The front legs of our 1:12 library armchair should look like turned early nineteenth-century work. Take the foot face as z = 0, on the leg's axis.

Above, the seat rail's underside is at z 13.2. The rail is 3.5 mm thick and has a 2 mm through hole on the axis; its nearest edge is 2.5 mm from the axis. Below, a brass castor seats a 2.6 mm flange on the foot and sends a stem 0.85 mm thick and 2.1 mm long up the axis.

A finger on the seat's corner can put 5 N on one leg, and the castor's wheel stands 1.7 mm off the axis. A caught wheel pulls down with 3 N. Quantity: 1,200 a year, for dry rooms.

Turned work suggests a lathe, and maple dowel takes fine beads without crumbling. The leg is drilled, turned and parted in one chucking, so the castor hole and the spigot share an axis. It is then stained and lacquered.

From the foot upward the profile has a taper, a ring, a vase, a shallow cove and a collar. The collar is the widest point, at 5.2 mm across. It draws in to 4.6 mm where it meets the rail, inside the 5 mm that the rail's edge allows. The foot is 3.2 mm across, which covers the castor's flange and leaves 1.15 mm of wood round the 0.9 mm hole. That hole is 2.4 mm deep, with room for glue past the stem.

The spigot is 1.95 mm thick and 3.2 mm long, so it stops short of the rail's top. The offset wheel bends it with 5 × 1.7 = 8.5 N mm, about 12 MPa, well within maple's strength.

CAD program (CadQuery, mm):

```python
"""Front leg."""

import math
import cadquery as cq

RAIL_TOP = 20.5
RAIL_H = 3.5
RAIL_LOW = RAIL_TOP - RAIL_H
GLUE = 0.05  # room for glue in a round seat
FOOT_R = 1.6
FOOT_FLARE = 70
LEG_TURNING = [(2.05, 2.4), (2.25, 2.85), (2.25, 4.4), (2, 5), (2.35, 8), (2, 10), (2.1, 10.9), (2.3, 13.2)]
LEG_SOCKET, LEG_SPIGOT_L = 2, 3.2
CASTOR_H = 3.8
STEM_HOLE = 0.9
STEM_DEEP = 2.4


def arcs(outline, start, heading, *points):
    """Arcs through the points, each tangent to the one before."""
    way = math.radians(heading)
    for point in points:
        dx, dy = point[0] - start[0], point[1] - start[1]
        chord = math.atan2(dy, dx)
        bulge = math.tan((chord - way) / 2)
        middle = (
            (start[0] + point[0] + dy * bulge) / 2,
            (start[1] + point[1] - dx * bulge) / 2,
        )
        outline = outline.threePointArc(middle, point)
        start, way = point, 2 * chord - way
    return outline


top, spigot = RAIL_LOW - CASTOR_H, (LEG_SOCKET - GLUE) / 2

leg_outline = (
    arcs(cq.Workplane("XZ").moveTo(FOOT_R, 0), (FOOT_R, 0), FOOT_FLARE, *LEG_TURNING)
    .lineTo(spigot, top)
    .lineTo(spigot, top + LEG_SPIGOT_L)
    .lineTo(0, top + LEG_SPIGOT_L)
    .lineTo(0, 0)
    .close()
)

leg = leg_outline.revolve(360, (0, 0, 0), (0, 1, 0))
leg = leg.cut(cq.Workplane("XY").circle(STEM_HOLE / 2).extrude(STEM_DEEP))

result = leg
```
